Left wall of a road roller's front frame, 50 a year, outdoors. Datum: x forward from mid-wheelbase, y left, z from the ground.
- Joint wall: x −7 to 13, half-width 298, z 275 to 785.
- Drum: radius 350 about x 860, z 350; reaches y 600 and moves 10 mm.
- Support block on the outer face at y 550: x 678 to 1042, z 728 to 870. It brings in 7 kN of weight, and hoses through a 124 mm slot centred at x 860, up to z 838.
- Nose plate: x 1145 to 1165, top z 916.
- Hood rim runs 3 mm above z 785 to x 150, rising to z 916 at x 494.
- Scraper brackets, M10, at (x, z): (1100, 788), (1100, 828), (425, 310), (430, 385).
- A 16 mm screw head passes at (505, 830), a 5 mm lead at (965, 890).
- Rear frame swings ±20° about x −60 and tilts ±8° about the lengthwise axis at y 0, z 385; its corner slants from x −252, y 550 to x −200, y 330. Keep 70 mm clear.

One 10 mm S235 plate, laser-cut with a single bend, makes the side and the slanted rear corner without a weld between them. The slant runs from y 300 at the joint wall to y 550 at x 52. A square corner would come within about 50 mm of the rear frame at full lock; this keeps about 80 mm with the frames level, and about 72 mm when they are tilted 8° as well.

The lower edge arches over the drum. Its nearest point is 369 mm from the axle, 19 mm off the drum, so 10 mm of movement still leaves room. The upper edge follows the hood rim.

A 112 × 74 mm window lies inside the support block's slot for the hoses. The scraper threads are M10 in the full plate thickness, tapped after welding. An 18 mm hole passes the screw head and a 20 mm hole the lead with its grommet. The slanted part has a 64 × 190 mm hand hole.

The model, in CadQuery:

```python
"""Front side left."""

import math
import cadquery as cq

DRUM_D = 700
AXLE_X, AXLE_Z = 860, DRUM_D / 2
FRAME_Y, SIDE_T, SIDE_BEND = 550, 10, 12
SLOT_TOP = 484
PIVOT_X = -60
BODY_W = 100
THRUST_T = 3
GUARD_X = 465
GUARD_TOP = 758
FRONT_WALL_X = PIVOT_X + BODY_W / 2 + THRUST_T
FRONT_LOW = 275
FRONT_WAIST = 785
FRONT_TOP = 916
FRONT_PLAN = [(FRONT_WALL_X, 300), (52, FRAME_Y), (1300, FRAME_Y)]
INNER_Y = FRAME_Y - SIDE_T
ARCH = [(395, 110, 120), (282, 255, 300), (130, 358, 300), (0, 388, 200)]  # from the drum's axis, toward the joint
FEED_HOLE = 20
UPPER_PIVOT = (310, 328)
LOWER_PIVOT = (405, -125)
UPPER_HOLES = [(-70, 110), (-70, 150)]
LOWER_HOLES = [(30, 85), (25, 160)]
EDGE_BEND = 60
HOOD_EDGE = [(-60, FRONT_WAIST), (150, FRONT_WAIST), (494, FRONT_TOP)]
STRUT_FOOT = (505, 830)
AERIAL_HOLE = (965, 890)


def outline(points, plane="XY"):
    """A closed profile through (u, v) or (u, v, corner radius); the first point is a sharp corner."""
    profile = cq.Workplane(plane).moveTo(*points[0])
    for i, p in enumerate(points[1:], 1):
        if len(p) < 3:
            profile = profile.lineTo(*p)
            continue
        here, r = cq.Vector(*p[:2]), p[2]
        a, b = ((cq.Vector(*q[:2]) - here).normalized() for q in (points[i - 1], points[(i + 1) % len(points)]))
        half = a.getAngle(b) / 2
        start = here + a * (r / math.tan(half))
        middle = here + (a + b).normalized() * (r / math.sin(half) - r)
        end = here + b * (r / math.tan(half))
        profile = profile.lineTo(start.x, start.y).threePointArc((middle.x, middle.y), (end.x, end.y))
    return profile.close()


# The chamfer's outer face; the normal points into the machine
chamfer_way = (cq.Vector(*FRONT_PLAN[1]) - cq.Vector(*FRONT_PLAN[0])).normalized()
FRONT_CHAMFER = cq.Plane(
    origin=(*FRONT_PLAN[0], 0),
    xDir=chamfer_way,
    normal=chamfer_way.cross(cq.Vector(0, 0, 1)),
)

# The bent sheet, seen from above
bend_angle = math.atan2(chamfer_way.y, chamfer_way.x)
inner_end = FRONT_CHAMFER.toWorldCoords((0, 0, SIDE_T))
section = [
    FRONT_PLAN[0],
    (*FRONT_PLAN[1], SIDE_BEND + SIDE_T),
    FRONT_PLAN[2],
    (FRONT_PLAN[2][0], INNER_Y),
    (FRONT_PLAN[1][0] + SIDE_T * math.tan(bend_angle / 2), INNER_Y, SIDE_BEND),
    (inner_end.x, inner_end.y),
]

# The edge of the plate, seen from the side
edge = [
    (-60, FRONT_LOW),
    (GUARD_X, FRONT_LOW, 15),
    *[(AXLE_X - u, AXLE_Z + v, r) for u, v, r in ARCH],
    (1158, AXLE_Z + ARCH[-1][1], 8),
    (1188, FRONT_TOP, 8),
    (*HOOD_EDGE[2], EDGE_BEND),
    (*HOOD_EDGE[1], EDGE_BEND),
    HOOD_EDGE[0],
]

scraper_bolts = (
    [(AXLE_X + UPPER_PIVOT[0] + a, AXLE_Z + UPPER_PIVOT[1] + b) for a, b in UPPER_HOLES]
    + [(AXLE_X - LOWER_PIVOT[0] - a, AXLE_Z + LOWER_PIVOT[1] + b) for a, b in LOWER_HOLES]
)

window_low, window_high = GUARD_TOP + 6, AXLE_Z + SLOT_TOP + 4
hose_window = (
    cq.Workplane("XZ", origin=(AXLE_X, 0, (window_low + window_high) / 2))
    .placeSketch(cq.Sketch().rect(112, window_high - window_low).vertices().fillet(15))
    .extrude(-FRAME_Y)
)

hand_hole = cq.Workplane(FRONT_CHAMFER).center(152, 495).slot2D(190, 64, 90).extrude(SIDE_T)

result = (
    outline(section).extrude(FRONT_TOP)
    .intersect(outline(edge, "XZ").extrude(-FRAME_Y))
    .cut(hose_window)
    .cut(hand_hole)
    .copyWorkplane(cq.Workplane("XZ", origin=(0, INNER_Y, 0)))
    .pushPoints(scraper_bolts).hole(10, SIDE_T)
    .pushPoints([AERIAL_HOLE]).hole(FEED_HOLE, SIDE_T)
    .pushPoints([STRUT_FOOT]).hole(18, SIDE_T)
)
```
